We need a spring contact that joins one pad of a chip to a plated hole in a circuit board. Take x outward from the middle of the tip's opening and z up from the board's top face, in mm.

The contact lives in a plastic slot from x -0.18 to 4.52, 0.28 wide at the foot and narrowing upward. The slot's floor is at z 5.5 and its roof at 8.3. The tip rises through an opening 0.36 long and 0.19 wide to the seat at z 9.4. It should stand 0.25 proud; the chip pushes it flush and stops there. The tip must never touch the opening's ends. The tail drops through the floor into a 0.5 hole at x 0.7, in a board 1.6 thick, and is soldered below.

Force on the pad: 0.1 to 0.2 N. Current: 0.3 A. Life: 10,000 strokes, at -40 to 105 °C. Volume: 210,000 a year.

At 210,000 a year a flat part from a progressive die is the natural form. Mill-hardened beryllium copper, 0.15 mm thick, gives both spring and conductivity; gold keeps the tip's resistance low.

A single beam would tilt the tip against its opening. I stack three stages of twin beams instead, joined at alternate ends, so the tip moves almost straight down. Each beam is 0.15 wide and 3.92 long. The tip is 0.22 long and starts 0.03 outward of centre. It wipes about 0.06 inward and keeps 0.04 from either end of the opening.

I estimate 0.15 N at full stroke. Bending is then (0.15 × 3.92/4)/(0.15³/6) = 261 MPa, well under the 720 MPa yield.

A shoulder beside the tip presses on the roof with 0.03 of preload, which fixes the free height. The foot fills the slot's length. The 0.3 wide tail ends 0.6 below the board, enough for a solder fillet.

The model, in FreeCAD:

```python
"""Contact A."""

import FreeCAD as App
import Part
from FreeCAD import Vector

SEAT_Z = 9.4
OPENING = 0.36
WALL = 1.1
RETAINER_TOP = 5.5
STRIP, TIP, TAIL, PRELOAD, STROKE, WIPE = 0.15, 0.22, 0.3, 0.03, 0.25, 0.06
STAGES, BEAM, BEAM_GAP, STAGE_GAP, YOKE, REACH = 3, 0.15, 0.2, 0.28, 0.33, 4.5
TAILS, TAIL_Z = {"A": 0.7, "B": 1.95, "C": 3.2}, -2.2  # staggered outward from the tip

ROOF_Z, FOOT_IN = SEAT_Z - WALL, 0.02 - OPENING / 2
BEAMS_TOP, BEAMS_X = ROOF_Z - 0.05, (FOOT_IN + 0.04 + YOKE, REACH - 0.04 - YOKE)
STAGE_Z = [BEAMS_TOP - BEAM - BEAM_GAP / 2 - n * (2 * BEAM + BEAM_GAP + STAGE_GAP) for n in range(STAGES)]
BEAM_SLOTS = [(*BEAMS_X, z, BEAM_GAP) for z in STAGE_Z]
STAGE_SLOTS = [(*((BEAMS_X[0], REACH + YOKE) if n % 2 else (FOOT_IN - YOKE, BEAMS_X[1])), z - BEAM - (BEAM_GAP + STAGE_GAP) / 2, STAGE_GAP) for n, z in enumerate(STAGE_Z)]


def make_slot(x0, x1, z, width):
    """Round-ended bar from x0 to x1 overall, as thick as the strip."""
    r, y = width / 2, -STRIP / 2
    a, b = Vector(x0 + r, y, z + r), Vector(x1 - r, y, z + r)
    c, d = Vector(x1 - r, y, z - r), Vector(x0 + r, y, z - r)
    wire = Part.Wire([
        Part.LineSegment(a, b).toShape(),
        Part.Arc(b, Vector(x1, y, z), c).toShape(),
        Part.LineSegment(c, d).toShape(),
        Part.Arc(d, Vector(x0, y, z), a).toShape(),
    ])
    return Part.Face(wire).extrude(Vector(0, STRIP, 0))


def make_contact(kind):
    inner, outer, shoulder, top = (WIPE - TIP) / 2, (WIPE + TIP) / 2, ROOF_Z + PRELOAD, SEAT_Z + STROKE + PRELOAD
    # the foot fits the slot's length; the spring narrows above it, up to shoulder and tip
    points = [(FOOT_IN, RETAINER_TOP), (REACH, RETAINER_TOP), (REACH + FOOT_IN - inner, BEAMS_TOP), (outer + 0.35, BEAMS_TOP),
              (outer + 0.2, shoulder), (outer, shoulder), (outer, top), (inner, top), (inner, BEAMS_TOP)]
    outline = Part.makePolygon([Vector(x, -STRIP / 2, z) for x, z in points + points[:1]])
    contact = Part.Face(outline).extrude(Vector(0, STRIP, 0))
    tip_edges = [e for e in contact.Edges if e.CenterOfMass.z > top - 0.001 and e.BoundBox.YLength > STRIP / 2]
    contact = contact.makeFillet(STRIP / 2, tip_edges)
    contact = contact.cut([make_slot(*slot) for slot in BEAM_SLOTS + STAGE_SLOTS])

    tail = make_slot(0, RETAINER_TOP - TAIL_Z + TAIL, 0, TAIL)
    tail.rotate(Vector(0, 0, 0), Vector(0, 1, 0), -90)
    tail.translate(Vector(TAILS[kind], 0, TAIL_Z))
    return contact.fuse(tail).removeSplitter()


result = make_contact("A")
Part.show(result)
```
